Behind the hammer of a rotary rock cutter, this part ties spindle, hammer pillars, outer sleeve and guard cage together. All depths are from its rear face. A 132 mm spindle flange bears there, with an 80 mm spigot 11.5 mm long and six M10 threads on a 110 mm circle. Every second thread takes a steel pillar with a 14 mm shank and a 40 mm foot, which bears on the front. Also behind are twelve 42 mm tubes on a 210 mm circle, drawn up by M6 rods through four of them. In front, a sleeve of 290 mm outside and 286 mm bore begins at 36 mm. Each foot presses rearward with up to 2.1 kN, and 300 Nm passes from flange to pillars. Eight a year.

The disc is squeezed between the feet and the flange, so I check that first. Fully tightened, an M10 thread of class 8.8 clamps with some 27 kN; with the 2.1 kN that makes 29.1 kN on the roughly 970 mm² of a foot that the disc supports, or 30 MPa. The heads of the other three screws press harder: 27 kN on roughly 100 mm² would be 270 MPa, over the alloy's yield of 240 MPa. So these three must be tightened to only 20 Nm: 20 / (0.2 × 0.010) = 10 kN, or 100 MPa. The torque passes by grip: 300 / 0.055 = 5.5 kN on the 110 mm circle. Six M10 threads clamping with only 10 kN each hold 9 kN at a friction of 0.15. Aluminium 6061-T6 is ample, and light.

The plate is 12 mm thick: 3 mm for the tubes' sockets and 9 mm for the M6 threads in front of four of them. The sockets reach 252 mm across, so the flat rear face is 258 mm. From there a skirt widens to 290 mm and runs forward to the sleeve, ending in a 5 mm lip of 285.7 mm that centres the sleeve's bore.

Three 14 mm holes fit the shanks closely, and three of 11 mm pass the other screws. It is turned from a ring; sockets and holes follow on the mill.

CAD program (CadQuery, mm):

```python
"""Head disc. Its rear face lies at z = -211, and forward is -z."""

import cadquery as cq

CLEAR = {3: 3.4, 4: 4.5, 5: 5.5, 6: 6.6, 8: 9, 10: 11, 12: 13.5}  # ISO 273
LEAD_IN = 0.5
CUTTER_D = 290
CAGE = (210, 12, 15)
CAGE_TIES = (210, 4, 15)
CAGE_D = 42
DISC_Z = -211
DISC_T = 12
SLEEVE_Z = -247
SLEEVE_WALL = 2
CROWN_SPIGOT = 80
FLANGE_CIRCLE = 110
BLOWS = 3
PILLAR_END = 14


def bore(body, pattern, d, depth):
    """Holes from the rear face on a bolt circle (diameter, count, first angle)."""
    circle_d, count, first = pattern
    return (
        body.copyWorkplane(cq.Workplane("XY", origin=(0, 0, DISC_Z)))
        .polarArray(circle_d / 2, first, 360, count)
        .circle(d / 2)
        .cutBlind(-depth)
    )


CAGE_SOCKET = 3
PILLARS, DISC_BOLTS = (FLANGE_CIRCLE, BLOWS, 0), (FLANGE_CIRCLE, BLOWS, 180 / BLOWS)

r, lip, floor = CUTTER_D / 2, CUTTER_D / 2 - SLEEVE_WALL - 0.15, DISC_Z - DISC_T
front, spigot = SLEEVE_Z - 5, CROWN_SPIGOT / 2

# half section (r, z), its square outside corners chamfered by LEAD_IN
disc = (
    cq.Workplane("XZ")
    .polyline([
        (lip - 3, front + LEAD_IN),
        (lip - 3 + LEAD_IN, front),
        (lip - LEAD_IN, front),
        (lip, front + LEAD_IN),
        (lip, SLEEVE_Z),
        (r - LEAD_IN, SLEEVE_Z),
        (r, SLEEVE_Z + LEAD_IN),
        (r, SLEEVE_Z + 8),
        (r - 16, DISC_Z),
        (spigot + LEAD_IN, DISC_Z),
        (spigot, DISC_Z - LEAD_IN),
        (spigot, floor + LEAD_IN),
        (spigot + LEAD_IN, floor),
        (r - 16, floor),
        (lip - 3, SLEEVE_Z + 6),
    ])
    .close()
    .revolve(360, (0, 0), (0, 1))
)
disc = bore(disc, CAGE, CAGE_D + 0.1, CAGE_SOCKET)
disc = bore(disc, CAGE_TIES, 6, DISC_T)
disc = bore(disc, DISC_BOLTS, CLEAR[10], DISC_T)
disc = bore(disc, PILLARS, PILLAR_END, DISC_T)

result = disc
```
